- Joins a tensioning strap to the end of a curved rail, and holds the rail off its support block.
- Datum: shell axis, the riser's centre line and mid-height.
- Block face at radius 341.45, rail's inner face at 365.25, rail's middle at 366.
- M4 screws pass from rail to block, 12 mm above and below mid-height, on radial lines 1.88 degrees to each side.
- The strap's hook is a double one of 6 mm wire, 12.4 mm over both wires, with its ends bent toward the shell. It pulls along the rail with up to 750 N, must not tip the block, and must not fall out when slack.
- Sprocket teeth reach 1 mm behind the rail, from 25.5 mm above and below mid-height.
- Outdoor use is not expected; spatter is.
- 600 a year.

The strap should pull as nearly in line with the rail as it can. A 14 mm wide way is therefore cut across the outer face, 8.3 mm deep, for the hook's wires. The bent ends drop into a 16 mm hole, whose wall takes the pull just under the way's floor, at radius 357. That is 9 mm from the rail's middle, so 750 N tips the block with about 7 N m.

Once the rail is screwed on it covers the way with about 1 mm over the wire, and the hook is captive without a latch.

The piece is milled from 6061, 38 mm wide and 48 mm high. That height backs the rail to within 1.5 mm of the sprocket teeth. Both seating faces have three facets to suit the splayed screws, which pass through 4.5 mm holes.

The part in FreeCAD (millimetres):

```python
"""Riser. The strap's hook lies in its way, captive under the rail."""

import math
import FreeCAD as App
import Part
from FreeCAD import Vector

CLEARANCE = {2: 2.4, 2.5: 2.9, 3: 3.4, 4: 4.5, 5: 5.5}
SHELL_R = 330
RAIL_R = 366  # to the middle of the strip
POST_L = 23.8
POST_Z = 12
SCREW_PAIR = 12  # the end blocks, one of which both rails share, have screws this far to each side
RAIL_HOLE_D = CLEARANCE[4]  # in rails, posts and risers, ISO 273 medium
BLOCK_T = 12
BLOCK_RELIEF_W = 38
BLOCK_FOOT_R = math.sqrt(SHELL_R**2 - (BLOCK_RELIEF_W / 2) ** 2)
BLOCK_FACE_R = BLOCK_FOOT_R + BLOCK_T
SCREW_SPLAY = math.degrees(SCREW_PAIR / RAIL_R)
RISER_W, RISER_H = 38, 48  # fills the space between an end block and the rail, and backs the rail's ends up to the teeth
HOOK_HOLE, HOOK_WAY, HOOK_LEDGE = 16, 14, 27.5  # the hook pulls close under the rail, so that the block doesn't tip


def bore(point, way, d, depth, under=0):
    return Part.makeCylinder(d / 2, depth, point - way * (under + depth), way)


def both_sides(half):
    """The points of an outline's right half, and their mirror image."""
    return half + [(-x, y) for x, y in half[::-1]]


def heading(yaw, rise):
    yaw, rise = math.radians(yaw), math.radians(rise)
    return Vector(math.sin(yaw) * math.cos(rise), -math.cos(yaw) * math.cos(rise), math.sin(rise))


def facets(height, width):
    """Half of a face so high over a block's feet: three facets that stand square to the screws."""
    splay = math.radians(SCREW_SPLAY)
    flat = (BLOCK_FOOT_R + height) * math.tan(splay / 2)
    return [(width / 2, (width / 2 - flat) * math.tan(splay) - height), (flat, -height)]


def block_threads(splays, heights=(-POST_Z, POST_Z)):
    """Mouth and outward direction of each thread."""
    return [(heading(a, 0) * BLOCK_FACE_R + Vector(0, BLOCK_FOOT_R, z), heading(a, 0)) for a in splays for z in heights]


RISER_FACE = BLOCK_T + POST_L


def riser_body():
    """The origin lies at the block's feet, 329.45 mm from the shell's axis, on the riser's centre line and at mid-height; -y points outward, z along the shell's axis."""
    half = facets(BLOCK_T, RISER_W)[::-1] + facets(RISER_FACE, RISER_W)
    points = [Vector(x, y, -RISER_H / 2) for x, y in both_sides(half)]
    body = Part.Face(Part.makePolygon(points + points[:1])).extrude(Vector(0, 0, RISER_H))
    for mouth, way in block_threads([-SCREW_SPLAY, SCREW_SPLAY]):
        body = body.cut(bore(mouth, way, RAIL_HOLE_D, POST_L + 2, under=-POST_L - 1))
    return body


riser = riser_body()
riser = riser.cut(Part.makeBox(RISER_W, RISER_FACE - HOOK_LEDGE, HOOK_WAY, Vector(-RISER_W / 2, -RISER_FACE, -HOOK_WAY / 2)))
riser = riser.cut(bore(Vector(0, -RISER_FACE, 0), Vector(0, -1, 0), HOOK_HOLE, RISER_FACE))

result = riser.removeSplitter()
Part.show(result)
```
